This link joins a robot's shoulder and elbow reducers, from one side. Datum: the shoulder axis, in the plane of both output faces. The elbow axis is parallel, 730 mm along.

Shoulder output: 156 mm spigot, nine M12 on 122 mm, 10 mm dowel at radius 61; peak 2690 N m. Elbow output: 112 mm spigot, six M12 on 78 mm, dowel at radius 39; peak 1030 N m. The reducers' cases begin 20 mm inboard.

It carries stop buffers: one with an M10 stud, seated 24 mm ahead of a line that leans 16 degrees forward of the arm's, 168 mm along it from the shoulder axis and 44 mm inboard, facing forward; two with M8 studs, back to back on seats 37 mm apart, 121 mm from the elbow axis toward the shoulder and 35 mm inboard. A further buffer, 50 mm wide and fixed to the shoulder housing, strikes the link's rear flank 165 mm along from the shoulder axis and 4 mm outboard. Reckon with blows of 55 kN from the shoulder's buffers and 27 from the elbow's.

A 31 mm conduit must pass along it, guarded from pallets. Its clamp sits on the outside, 86 mm from the shoulder axis, on two M5 screws 48 mm apart across the arm. Each reducer is greased through an M10 x 1 plug on its axis. To set the joints to zero, a 6 mm plate drops into a slot straight ahead of the shoulder axis, and into one on the arm's line 121 mm from the elbow axis. The shoulder motor has little reserve: stay under 20 kg. Our foundry pours iron and aluminium. 400 a year.

The mass limit rules out iron. A closed aluminium box is stiff for its weight and can hide the conduit, so the arm is a sand casting in A356-T6 round one core. Walls are about 9 mm at the waist and thicken toward the hubs.

The outside is scooped open at both ends. Keys reach the output screws there, the conduit enters and leaves, and the core is held through the windows that lead from them into the hollow.

Each hub has a 25 mm web, 22 mm under the screws, and a seat 18 mm deep round the spigot, 2 mm short of the reducer's case. Friction carries the torque: 9 × 55 kN × 0.15 × 61 mm = 4500 N m at the shoulder and 1900 at the elbow. A bare M12 head would press the aluminium with about 500 MPa, so the counterbores are 25 mm wide for 24 mm hardened washers, which bring it to 180. The dowel holes are short radial slots, as the spigots already centre the arm.

Two cast lugs reach inboard to carry the buffers. A shallow lens-shaped panel marks the outer face. It is sunk 2.5 mm and leaves 6.5 mm of wall there.

The model, in build123d:

```python
"""Upper arm. The shoulder axis (J2) is the y axis; z runs to the elbow (J3), x forward and y inboard. The output faces lie at y = -130."""

import math
from bisect import bisect
from dataclasses import dataclass, replace
from functools import cache
from itertools import accumulate
from build123d import *

SHOULDER_X, SHOULDER_Z = 170, 494.6
ARM_LENGTH = 730
J2_BACK = 65
OVERRUN = 3  # degrees from the controller's limit, such as J2_BACK, to the buffer


def outline(x, y0, y1, z0, z1, n, mid, slope):
    """The section at x: y0 to y1 wide at the parting height mid, z0 to z1 high; n is its fullness, slope its draft."""
    y, half, edges = (y0 + y1) / 2, (y1 - y0) / 2, []
    for high, power in zip((z1 - mid, z0 - mid), n):
        lean = min(slope * abs(high), 0.6 * half)
        turns = [k * math.pi / 400 for k in range(401)]
        rise = [abs(math.sin(t)) ** (2 / power) if 0 < k < 400 else 0 for k, t in enumerate(turns)]
        fine = [(x, y + (half - lean * r) * math.copysign(abs(math.cos(t)) ** (2 / power), math.cos(t)), mid + high * r) for t, r in zip(turns, rise)]
        run = [0, *accumulate(math.dist(a, b) for a, b in zip(fine, fine[1:]))]
        spots = [(bisect(run, s := run[-1] * k / 12) - 1, s) for k in range(1, 12)]
        inner = [tuple(a + (b - a) * (s - run[i]) / (run[i + 1] - run[i]) for a, b in zip(fine[i], fine[i + 1])) for i, s in spots]
        ways = [Vector(0, -lean, way * high).normalized() * (run[-1] / 12) for way in (1, -1)]
        edges.append(Edge.make_spline([Vector(p) for p in (fine[0], *inner, fine[-1])], ways, parameters=list(range(13)), scale=False))
    return Wire(edges)


def round_end(row, depth, about):
    """Rows that close an end as a disc with a rounded rim, about "y" or "z"."""
    x, y0, y1, z0, z1, n, mid = row
    y, rows = (y0 + y1) / 2, []
    for f in (0.12, 0.2, 0.3, 0.4, 0.5, 0.6, 0.7, 0.8, 0.87, 0.93, 0.97, 0.99, 1):
        rim = (1 - (1 - f * f) ** (min(n) / 2)) ** (1 / min(n))
        fy, fz = (rim, f) if about == "y" else (f, rim)
        rows.append((x + depth * (1 - math.sqrt(1 - f * f)), y + (y0 - y) * fy, y + (y1 - y) * fy, mid + (z0 - mid) * fz, mid + (z1 - mid) * fz, n, mid))
    return rows


def even(rows, count):
    """Rows at even steps, on curves through the given ones that never overshoot."""
    flat = [(*r[:5], *r[5], r[6]) for r in rows]
    steps = [math.hypot(b[0] - a[0], max(abs(v - u) for u, v in zip(a[1:5], b[1:5]))) for a, b in zip(flat, flat[1:])]
    rates = [[(v - u) / h for u, v in zip(a, b)] for a, b, h in zip(flat, flat[1:], steps)]
    slopes = [rates[0], *([2 * p * q / (p + q) if p * q > 0 else 0 for p, q in zip(a, b)] for a, b in zip(rates, rates[1:])), rates[-1]]
    out = []
    for i in range(count):
        s, k = i * sum(steps) / (count - 1), 0
        while k < len(steps) - 1 and s > steps[k]:
            s, k = s - steps[k], k + 1
        t, h = s / steps[k], steps[k]
        r = [(1 + 2 * t) * (1 - t) ** 2 * a + t * (1 - t) ** 2 * h * p + t * t * (3 - 2 * t) * b + t * t * (t - 1) * h * q
             for a, b, p, q in zip(flat[k], flat[k + 1], slopes[k], slopes[k + 1])]
        out.append((*r[:5], (r[5], r[6]), r[7]))
    return out


@cache
def body(rows, frame="along", start=None, end=None, count=24, draft=2):
    """A smooth solid through rows (place, from, to, from, to, fullness, parting)."""
    rows = [(*r[:5], r[5] if isinstance(r[5], tuple) else (r[5], r[5]), r[6] if len(r) > 6 else 0) for r in rows]
    if start:
        rows = round_end(rows[0], *start) + rows[1:]
    if end:
        rows = rows[:-1] + round_end(rows[-1], -end[0], end[1])[::-1]
    rows = even(rows, count)
    near = [(rows[max(k - 1, 0)], rows[min(k + 1, count - 1)]) for k in range(count)]
    steep = [min(math.hypot(1, max(abs(b[1] - a[1]), abs(b[2] - a[2])) / (b[0] - a[0])), 4) for a, b in near]
    plane = {"along": Plane.XY, "edgewise": Plane.XZ, "upright": Plane.ZX}[frame]
    return Solid.make_loft([plane * outline(*r, math.tan(math.radians(draft)) * s) for r, s in zip(rows, steep)])


X, Y, Z = Vector(1, 0, 0), Vector(0, 1, 0), Vector(0, 0, 1)
PITCH = {3: 0.5, 4: 0.7, 5: 0.8, 6: 1, 8: 1.25, 10: 1.5, 12: 1.75}
CLEARANCE = {3: 3.4, 4: 4.5, 5: 5.5, 6: 6.6, 8: 9, 10: 11, 12: 13.5}
COUNTERBORE = {3: 6.5, 4: 8, 5: 10, 6: 11, 8: 14, 10: 18, 12: 20}
STOCK = 3
DRAFT = 2
LEAD_IN = 0.5
SLOT_PLAY = 0.02  # an m6 dowel slides in its slot
DRILL_POINT = 0.3  # length of a 118 degree point, in diameters


def facing(origin, normal, x_dir):
    return Plane(origin=origin, x_dir=x_dir, z_dir=normal)


def up(z):
    return facing((0, 0, z), Z, X)


def down(z):
    return facing((0, 0, z), -Z, X)


def polar(radius, angle):
    return radius * math.cos(math.radians(angle)), radius * math.sin(math.radians(angle))


def leaning(angle):
    """The direction so many degrees forward of upright."""
    return Z.rotate(Axis.Y, angle)


def circle_of(pcd, count, first=0, without=()):
    return tuple(polar(pcd / 2, first + 360 * k / count) for k in range(count) if k not in without)


def corners(length, width, x=0, y=0):
    return tuple((x + i * length / 2, y + j * width / 2) for i, j in ((1, -1), (1, 1), (-1, 1), (-1, -1)))


def oblong(length, width, radius, x=0, y=0):
    """A rounded rectangle, as the circles (x, y, radius) at its corners."""
    return tuple((*p, radius) for p in corners(length - 2 * radius, width - 2 * radius, x, y))


def grown(circles, by):
    return tuple((x, y, r + by) for x, y, r in circles)


def hull(circles, z=0):
    """The outline of tangents and arcs round circles that are listed anticlockwise."""
    if len(circles) == 1:
        return Wire.make_circle(circles[0][2], Plane((*circles[0][:2], z)))
    pairs = list(zip(circles, (*circles[1:], circles[0])))
    normals = [math.degrees(math.atan2(b[1] - a[1], b[0] - a[0]) - math.acos((a[2] - b[2]) / math.dist(a[:2], b[:2]))) for a, b in pairs]
    on = lambda c, angle: Vector(c[0], c[1], z) + Vector(polar(c[2], angle))
    edges = []
    for (a, b), first, last in zip(pairs, normals, (*normals[1:], normals[0])):
        edges += [Edge.make_line(on(a, first), on(b, first)), Edge.make_three_point_arc(on(b, first), on(b, first + (last - first) % 360 / 2), on(b, last))]
    return Wire(edges)


def pad(plane, circles, start, end, draft=0, crown=0):
    """That outline extruded from start to end; it narrows by the draft, and crown rounds its far edge."""
    inset = abs(end - start) * math.tan(math.radians(draft))
    if not draft:
        solid = Solid.extrude(Face(hull(circles, start)), (0, 0, end - start))
    elif len(circles) == 1:
        x, y, r = circles[0]
        solid = Solid.make_cone(r, r - inset, abs(end - start), facing((x, y, start), (0, 0, end - start), X))
    else:
        solid = Solid.make_loft([hull(circles, start), hull(grown(circles, -inset), end)], ruled=True)
    if crown:
        solid = solid.fillet(crown, solid.edges().group_by(Axis.Z)[-1 if end > start else 0])
    return plane.location * solid


def disc(diameter, x=0, y=0):
    return ((x, y, diameter / 2),)


def spun(profile, plane=Plane.XY):
    """A solid of revolution about the plane's normal, from points (diameter, z)."""
    return plane.location * Solid.revolve(Face(Wire.make_polygon([(d / 2, 0, z) for d, z in profile])), 360, Axis.Z)


def cut(*tools):
    """Takes solids, or lists of them, away from the part that is being built."""
    add([s for t in tools for s in (t if isinstance(t, list) else [t])], mode=Mode.SUBTRACT)


@dataclass(frozen=True)
class Bore:
    """A stepped round seat: (diameter, floor) along the face's normal, cleared from top; pilots get a lead-in."""
    face: Plane
    top: float
    steps: tuple
    pilots: tuple = ()

    def solid(self):
        profile, mouth = [(0, self.top)], self.top
        for d, floor in self.steps:
            profile += [(d + 2 * LEAD_IN, mouth), (d, mouth - LEAD_IN)] if d in self.pilots else [(d, mouth)]
            profile.append((d, mouth := floor))
        return spun([*profile, (0, mouth)], self.face)


@dataclass(frozen=True)
class Flat:
    """A milled face or pocket: its floor is the plane, and the outline is cleared up to top."""
    face: Plane
    circles: tuple
    top: float

    def solid(self):
        return pad(self.face, self.circles, 0, self.top)


@dataclass(frozen=True)
class Bolts:
    """A screwed joint. The threads begin at the face, whose normal points to the heads; grip is what they clamp."""
    face: Plane
    spots: tuple
    size: int
    length: float
    grip: float
    sink: float = 0  # height of the counterbore
    through: float = 0  # thickness of a piece that is tapped right through
    deep: float = 0  # a stated thread depth
    standard: str = "ISO4762"
    fine: float = 0  # a pitch other than the coarse one
    washer: tuple = (0, 0, 0)  # bore, outside, thickness; it lies in the counterbore
    passage: float = 0  # a stated depth of the tap drill

    def on(self, plane):
        return replace(self, face=Plane(plane.location * self.face.location))

    @property
    def pitch(self):
        return self.fine or PITCH[self.size]

    @property
    def thread(self):
        return self.through or self.deep or math.ceil(self.length - self.head_at + 2 * self.pitch)

    @property
    def drilled(self):
        return self.through or self.passage or math.ceil(self.thread + 2.5 * self.pitch)

    @property
    def head_at(self):
        return self.grip + self.washer[2]

    @property
    def counterbore(self):
        return max(COUNTERBORE[self.size], self.washer[1] + 1)

    def places(self, height=0):
        return [self.face.location * Pos(x, y, height) for x, y in self.spots]

    def tapped(self):
        core = round(self.size - self.pitch, 1)
        end = [(0, self.thread)] if self.through else [(core, self.thread), (core, self.drilled), (0, self.drilled + DRILL_POINT * core)]
        hole = spun([(0, 0), (self.size, 0), (self.size, -self.thread), *((d, -z) for d, z in end)])
        return [place * hole for place in self.places()]

    def cleared(self):
        d, wide = CLEARANCE[self.size], self.counterbore
        head = [(wide, self.grip), (wide, self.grip + self.sink)] if self.sink else []
        hole = spun([(0, 0), (d, 0), (d, self.grip), *head, (0, self.grip + self.sink)])
        return [place * hole for place in self.places()]

    def threads(self):
        return [{"male": False, "d": self.size, "pitch": self.pitch, "from": a.position, "to": b.position}
                for a, b in zip(self.places(), self.places(-self.thread))]


@dataclass(frozen=True)
class Dowels:
    """Pins across a joint face, half in each piece, in reamed holes."""
    face: Plane
    spots: tuple
    size: int = 6
    length: float = 16
    reamed: float = 10
    travel: float = 0  # to each side, where the last hole is a slot

    def on(self, plane):
        return replace(self, face=Plane(plane.location * self.face.location))

    def opposite(self):
        return replace(self, face=Plane(self.face.location * down(0).location), spots=tuple((x, -y) for x, y in self.spots))

    def clocked(self):
        """The other piece of a joint that a spigot or the first pin centres: the last pin only clocks it, in a slot"""
        return replace(self.opposite(), travel=0.5)

    def places(self, height=0):
        return [self.face.location * Pos(x, y, height) for x, y in self.spots]

    @property
    def round_ones(self):
        return replace(self, spots=self.spots[:-1], travel=0) if self.travel else self

    @property
    def slots(self):
        """The last pin's slot points at what centres the joint."""
        centre, pin = (Vector(spot) for spot in (*CENTRE, *self.spots)[-2:])
        ends = [pin + (pin - centre).normalized() * side * self.travel for side in (-1, 1)]
        return [Flat(self.face.offset(-self.reamed), tuple((end.X, end.Y, (self.size + SLOT_PLAY) / 2) for end in ends), self.reamed)] if self.travel else []

    def holes(self):
        core, end = self.size - 0.2, -self.reamed - 1.5
        hole = spun([(0, 0), (self.size, 0), (self.size, -self.reamed), (core, -self.reamed), (core, end), (0, end - DRILL_POINT * core)])
        return [place * hole for place in self.round_ones.places()] + [slot.solid() for slot in self.slots]


@dataclass(frozen=True)
class Lug:
    """A cast stop lug. The plane is its top, from which it widens by the draft; the sides along its length take the blow."""
    top: Plane
    length: float
    width: float
    height: float

    def solid(self):
        root = grown(oblong(self.length, self.width, 6), self.height * math.tan(math.radians(DRAFT)))
        return pad(self.top, root, -self.height, 0, DRAFT, crown=3)

    def backing(self, margin, depth, reach=0):
        """What the core leaves standing behind it, to spread the load into the wall; reach carries it on at one end."""
        return pad(self.top, grown(oblong(self.length + reach, self.width, 6, reach / 2), margin), -depth, 0)

    def stud(self, side, drop, size):
        c, s = polar(1, DRAFT)
        return Bolts(facing((0, side * (self.width / 2 + drop * s / c), -drop), (0, side * c, s), X), CENTRE, size, size, 0).on(self.top)


LARGE_BUFFER, SMALL_BUFFER = (50, 30, 10), (35, 25, 8)
GAUGE = 6  # a plate this thick drops into the slots on both sides of a joint when that stands at zero


def zero_slot(floor, start, end, top):
    return Flat(floor, ((start, 0, GAUGE / 2), (end, 0, GAUGE / 2)), top)


CENTRE = ((0, 0),)
GREASE_PLUG = Bolts(up(0), CENTRE, 10, 8, 0, through=18, standard="DIN908", fine=1)  # seals by its collar, on a spot face
PLUG_SEAT = 20


@dataclass(frozen=True)
class Cycloid:
    """A two-stage cycloidal reducer. The carrier's face is z = 0, and z runs toward the motor."""
    name: str
    hub: float
    length: float
    nose: float
    flange: float
    spigot: float
    bore: float
    case_spots: tuple
    case_size: int
    carrier_spots: tuple
    dowel_spot: tuple
    o_ring: float  # on the carrier's face, inside its screws
    grams: tuple  # case, carrier, one main bearing, input gear
    washer: tuple = (0, 0, 0)  # under the carrier's screws
    nose_at: float = 20
    flange_at: float = 30
    seat_at: float = 50
    end_at: float = 63

    @property
    def case_bolts(self):
        return Bolts(down(self.seat_at), self.case_spots, self.case_size, 35, self.seat_at - self.flange_at)

    @property
    def carrier_bolts(self):
        return Bolts(down(0), self.carrier_spots, 12, 45 if any(self.washer) else 40, HUB_WEB, sink=STOCK + 1, washer=self.washer)

    @property
    def dowel(self):
        return Dowels(down(0), (self.dowel_spot,), 10, 20, 12)


HUB_WEB = 22
HUB_WASHER = (13, 24, 3)  # 55 kN a screw is 180 MPa on the aluminium arm; friction then carries 4500 N m at J2 and 1900 at J3
RV2 = Cycloid("cycloidal reducer size 110E, 121:1, 1078 N m", 156, 67, 190, 244, 190, 40, circle_of(220, 12, 15), 10,
              circle_of(122, 12, 0, (2, 6, 10)), (-61, 0), 100, (6500, 9000, 490, 400), HUB_WASHER)
RV3 = Cycloid("cycloidal reducer size 40E, 121:1, 412 N m", 112, 65, 145, 190, 145, 36, circle_of(168, 12, 15), 8,
              circle_of(78, 9, 20, (1, 4, 7)), (-39, 0), 50, (3900, 4300, 360, 260), HUB_WASHER)
CARRIER_Y, ARM_INNER = -130, -112  # the faces of the J2 and J3 carriers, and of the arm's hubs
HEAD = facing((SHOULDER_X, 0, SHOULDER_Z), Y, Z)
J2_DOG_AT, J2_DOG_ANGLE = 168, 16
J2_DOG = Lug(facing(leaning(J2_DOG_ANGLE) * J2_DOG_AT - Y * 61, Y, leaning(J2_DOG_ANGLE)), 50, 46, 74)
J2_LUG = Lug(Plane(Pos(HEAD.origin) * Rot(0, -J2_BACK - OVERRUN, 0) * facing((-149.8, -156, 169), -Y, leaning(4.4)).location), 50, 34, 60)
J2_STUDS = (J2_DOG.stud(1, 25, LARGE_BUFFER[2]), J2_LUG.stud(-1, 23, LARGE_BUFFER[2]))


def spot_face(plane, diameter, top=STOCK + 1):
    return Bore(plane, top, ((diameter, 0),))


ARM_PARTING, ARM_FULL, SCOOP_FLOOR = -136, (5, 4), -155
ARM_SKIN = tuple((*row, ARM_FULL, ARM_PARTING) for row in (
    (-122, -122, 122, -180, -115), (50, -116, 112, -203, -115), (120, -106, 94, -222, -116), (220, -99, 73, -227, -117), (400, -95, 57, -227, -118),
    (540, -91, 60, -226, -117), (615, -89, 69, -221, -116), (680, -90, 84, -196, -115), (822, -92, 92, -174, -115)))
ARM_ROOM = tuple((*row, ARM_FULL, ARM_PARTING - 8) for row in (
    (134, -93, 78, -212, -126), (220, -90, 64, -218, -126), (400, -86, 48, -218, -127), (540, -82, 51, -217, -126), (592, -80, 55, -212, -126)))
ARM_J2, ARM_J3 = (facing((0, CARRIER_Y, z), Y, Z) for z in (0, ARM_LENGTH))
SCOOP = facing((0, SCOOP_FLOOR, 0), -Y, Z)
SCOOPS = (((0, 0, 84), (72, 0, 44)), ((ARM_LENGTH - 80, 0, 42), (ARM_LENGTH, 0, 56)))
ARM_WINDOWS = ((107, 58, 12, 49, 8), (ARM_LENGTH - 117, 72, 28, 54, 20))  # z, width, corner, height, crown
ARM_SEATS = tuple(Bore(j, ARM_INNER - CARRIER_Y + STOCK + 1, ((r.hub + 44, ARM_INNER - CARRIER_Y), (r.hub, 0), (r.bore, -6)), (r.hub,))
                  for j, r in ((ARM_J2, RV2), (ARM_J3, RV3)))
HUB_PLUGS = tuple(facing(j.origin - Y * HUB_WEB, -Y, Z) for j in (ARM_J2, ARM_J3))
HOLDER = (16, 60, 48)
HOLDER_FACE = Flat(facing((0, CARRIER_Y - HUB_WEB, 86), -Y, Z), oblong(HOLDER[0] + 6, HOLDER[1] + 6, 7), STOCK + 1)
HOLDER_BOLTS = Bolts(up(0), ((0, -24), (0, 24)), 5, 50, HOLDER[2] - 7, sink=7)
J3_DOG_AT = 121  # a buffer on each side of this dog meets a lug of the elbow
J3_DOG = Lug(facing((0, -75, ARM_LENGTH - J3_DOG_AT), Y, -Z), 32, 36, 46)
J3_STUDS = tuple(J3_DOG.stud(side, 20, SMALL_BUFFER[2]) for side in (-1, 1))
ARM_ZEROS = (zero_slot(facing((0, -126, 0), Y, X), 105, 126, 13), zero_slot(J3_DOG.top.offset(-5), -20, 20, 6))
LENS, LENS_FLOOR = (340, 64), facing((-17, -224.5, 375), -Y, Z)  # the sunk panel along the outer face


@cache
def arm_skin():
    with BuildPart() as skin:
        add(body(ARM_SKIN, "upright", (122, "z"), (92, "z"), count=48))
        add([pad(j, disc(r.hub + 40), 2, ARM_INNER - CARRIER_Y + STOCK, 10) for j, r in ((ARM_J2, RV2), (ARM_J3, RV3))])
        add([J2_DOG.solid(), J3_DOG.solid()])
        cut([pad(SCOOP, scoop, 0, 90, -8) for scoop in SCOOPS], [pad(j, disc(r.hub - 8), STOCK, 25, -3) for j, r in ((ARM_J2, RV2), (ARM_J3, RV3))])
        add([pad(SCOOP, ((*polar(22, a), 5), (*polar(74, a), 5)), -1, 4, 15) for a in (60, 180, 300)])  # three ribs between the bolts
        with BuildSketch(LENS_FLOOR) as lens:
            with BuildLine():
                for side in (-1, 1):
                    ThreePointArc((-LENS[0] / 2 - 12, 0), (0, side * LENS[1] / 2), (LENS[0] / 2 + 12, 0))
            make_face()
            fillet(lens.vertices(), 6)
        extrude(amount=4, taper=-30, mode=Mode.SUBTRACT)
    return skin.part


def arm_windows():
    """The ways from each scoop into the hollow, through which the core is held."""
    return [pad(SCOOP, oblong(86, width, corner, z), 0, high, 4, crown=crown) for z, width, corner, high, crown in ARM_WINDOWS]


def arm_room():
    return body(ARM_ROOM, "upright", count=10).cut(J2_DOG.backing(14, 79)).fuse(*arm_windows(), pad(SCOOP, oblong(80, 70, 28, ARM_LENGTH - 124), -27, 1))


with BuildPart() as arm:
    add(arm_skin())
    cut(arm_room())
    cut([f.solid() for f in (*ARM_SEATS, *ARM_ZEROS, HOLDER_FACE, *(spot_face(p, PLUG_SEAT) for p in HUB_PLUGS))])
    for joint, r in ((ARM_J2, RV2), (ARM_J3, RV3)):
        cut(r.carrier_bolts.on(joint).cleared(), r.dowel.clocked().on(joint).holes())
    cut(*(GREASE_PLUG.on(p).tapped() for p in HUB_PLUGS), HOLDER_BOLTS.on(HOLDER_FACE.face).tapped(), *(stud.tapped() for stud in (J2_STUDS[0], *J3_STUDS)))

result = arm.part
```
